In a hand latch, a push rod meets a lever. This part is the pivot between them, and it also takes the rod's length adjustment.

- The lever has two cheeks, each 2.8 mm thick and 12.4 mm apart, with 10 mm bores in line. It is 18 mm wide overall.
- The rod crosses the pivot's axis midway between the cheeks. It has an M5 thread that ends in a plain 3.9 mm stem.
- A lock nut with a nylon insert on the thread, 8 mm across flats, pushes against the part with 1 kN.
- Turning the nut sets the latch. The setting must then stay put under vibration.
- The pivot swings each time the latch is worked, outdoors and unlubricated.
- 900 a year are needed.

The part is a cross pin that turns in the lever and lets the rod's stem slide through it. Stainless 303 turns well and needs no coating in the wet.

It is 9.96 mm in diameter, which leaves 0.04 mm of play, and 18 mm long, flush with the lever. The 0.5 mm chamfers at its ends lie inside the bores, so 2.3 mm bears in each cheek. At 1 kN the cheeks see 1,000 / (2 × 2.3 × 10) = 22 MPa.

The nut needs a flat seat square to the rod, so a flat is milled 3.5 mm from the axis. It is 10 mm long. That takes the nut's 9.2 mm corners and leaves 3.5 mm of full round and the chamfer at each end, more than a cheek's thickness.

A 4 mm cross hole guides the stem. An M3 thread runs in from one end to that hole, so that a set screw can clamp the stem once the nut is set.

The part in CadQuery (millimetres):

```python
"""Trunnion."""

import cadquery as cq

M3 = 3
LEAD = 0.5  # lead-in chamfers
LEVER_W = 18
TRUNNION_D, TRUNNION_FLAT, TRUNNION_SEAT, TRUNNION_HOLE = 10, 3.5, 10, 4  # the nut on the rod bears on its flat and sets the preload
PIN_PLAY = 0.04

pin = (
    cq.Workplane("XY")
    .circle((TRUNNION_D - PIN_PLAY) / 2)
    .extrude(LEVER_W / 2, both=True)
    .edges("%CIRCLE")
    .chamfer(LEAD)
)
seat = (
    cq.Workplane("XY")
    .box(TRUNNION_D, TRUNNION_D, TRUNNION_SEAT)
    .translate((-TRUNNION_FLAT - TRUNNION_D / 2, 0, 0))
)
rod_hole = cq.Workplane("YZ").circle(TRUNNION_HOLE / 2).extrude(TRUNNION_D, both=True)
screw_hole = cq.Workplane("XY").circle(M3 / 2).extrude(LEVER_W / 2)

result = pin.cut(seat).cut(rod_hole).cut(screw_hole)
```
